- Spans a coating bed and carries the die's height slide at its middle.
- Datum: the middle of the bar's top face; x along the travel, y across.
- End blocks: 20 mm wide in x, inner faces 220 mm apart. Each offers an M5 screw 10 mm below the datum, entering 10 mm, and a 4 mm locating pin 18 mm below it, standing out 6 mm. The screws pass through 5.5 mm holes, so pins must fix the bar's angle.
- Slide's foot: 20 x 60 mm on the top face, two M5 screws at x = 4, y = ±12, entering 10 mm.
- Bed: 200 mm wide, its glass face 25 mm below the datum. At least 5 mm must stay free above it.
- Load: 20 N of weight at the middle, and 140 N along x if the die jams. Sag under the weight at most 0.01 mm.
- Solvent splashes, wiped daily.
- 150 a year.

The bar needs depth for stiffness, but the bed limits it. Over 202 mm of its length it is 19 mm deep, which leaves 6 mm above the glass. At both ends it keeps 23 mm, because the pins sit 18 mm down and would break out of a 19 mm section.

With 20 mm of width, 20 N at the middle gives a sag of 20 x 220³ / (48 x 69,000 x 11,400) = 0.006 mm. A jam of 140 N bends it sideways with about 6 MPa, so 6061 is ample and keeps the moving mass low.

It is milled from bar; bare aluminium stands the solvents. Each end has an M5 thread 12 mm deep and a 4.02 mm hole for the pin, 6.5 mm deep, made in a jig so that both ends agree. Two M5 threads in the top take the slide. The top also has two grooves, 76 x 4 mm and 3 mm deep.

One pin at each end doesn't fix the bar's angle. Both lie on one line along y, 8 mm below the screws, whose holes leave 0.25 mm all round: on these alone the bar could turn by 0.25 / 8, or 1.8° either way, until the screws are tight. So the end at y = -110 has a second pin hole of the same size, at x = -6 and 5 mm below the datum. It lies 14.3 mm from the first, and with 0.01 mm all round each pin the bar can turn by only 0.02 / 14.3, or 0.08° either way. The end block there needs a second 4 mm pin at the same place, standing out 6 mm, which is asked of its designer.

The model, in FreeCAD:

```python
"""Crossbar."""

import FreeCAD as App
import Part
from FreeCAD import Vector

DOWN = Vector(0, 0, -1)
PITCH = {2: 0.4, 3: 0.5, 4: 0.7, 5: 0.8, 6: 1}
LEAD_IN = 0.5
PIN_TIGHT = 0.02
BED_W = 200
LEG_Y = 125
LEG_L = 20
LEG_T = 10
BAR_END_W = 20
BAR_END_H = 24
BAR_PIVOT_Z = 14
BAR_L, BAR_H, BAR_THREAD_L = 2 * (LEG_Y + LEG_T / 2 - BAR_END_W), 23, 12
BAR_GROOVE, BAR_GROOVE_AT, BAR_GROOVE_DEPTH = (76, 4), (6, 69), 3
BAR_RELIEF_L, BAR_RELIEF = BED_W + 2, 4  # the bar clears the glass by 6
LOCATING_PIN, BAR_PIN_Z = (4, 12), 6
SECOND_PIN_AT = (-6, -5)  # x and z, at the end y = -110 only: off the line of the other pins, it fixes the bar's angle
UPRIGHT_SCREWS = [(14, -12), (14, 12)]


def drill(shape, places, way, d, depth):
    for at in places:
        shape = shape.cut(Part.makeCylinder(d / 2, depth, at, way))
    return shape


def tap(shape, places, way, m, depth):
    """Blind threads, the core drilled three pitches deeper."""
    shape = drill(shape, places, way, m - PITCH[m], depth + 3 * PITCH[m])
    return drill(shape, places, way, m, depth)


def pin_seats(shape, places, way, tight):
    """Reamed holes for locating pins, which stay in the tight ones."""
    d, length = LOCATING_PIN
    if tight:
        return drill(shape, places, way, d - PIN_TIGHT, length / 2)
    return drill(shape, places, way, d + PIN_TIGHT, length / 2 + LEAD_IN)


def slot(x, y, length, width):
    """A round-ended face along y, centred on (x, y)."""
    r = width / 2
    low, high = y - length / 2 + r, y + length / 2 - r
    a, b = Vector(x + r, low, 0), Vector(x + r, high, 0)
    c, d = Vector(x - r, high, 0), Vector(x - r, low, 0)
    return Part.Face(Part.Wire([
        Part.LineSegment(a, b).toShape(),
        Part.Arc(b, Vector(x, high + r, 0), c).toShape(),
        Part.LineSegment(c, d).toShape(),
        Part.Arc(d, Vector(x, low - r, 0), a).toShape(),
    ]))


groove_x, groove_y = BAR_GROOVE_AT
bar = Part.makeBox(LEG_L, BAR_L, BAR_H, Vector(-LEG_L / 2, -BAR_L / 2, -BAR_H))
bar = bar.cut(Part.makeBox(LEG_L, BAR_RELIEF_L, BAR_RELIEF, Vector(-LEG_L / 2, -BAR_RELIEF_L / 2, -BAR_H)))
for y in (-groove_y, groove_y):
    bar = bar.cut(slot(groove_x, y, *BAR_GROOVE).extrude(DOWN * BAR_GROOVE_DEPTH))
for side in (-1, 1):
    inward = Vector(0, -side, 0)
    bar = tap(bar, [Vector(0, side * BAR_L / 2, BAR_PIVOT_Z - BAR_END_H)], inward, 5, BAR_THREAD_L)
    bar = pin_seats(bar, [Vector(0, side * BAR_L / 2, BAR_PIN_Z - BAR_END_H)], inward, tight=False)
second_x, second_z = SECOND_PIN_AT
bar = pin_seats(bar, [Vector(second_x, -BAR_L / 2, second_z)], Vector(0, 1, 0), tight=False)
bar = tap(bar, [Vector(x - LEG_L / 2, y, 0) for x, y in UPRIGHT_SCREWS], DOWN, 5, BAR_THREAD_L)

result = bar
Part.show(result)
```
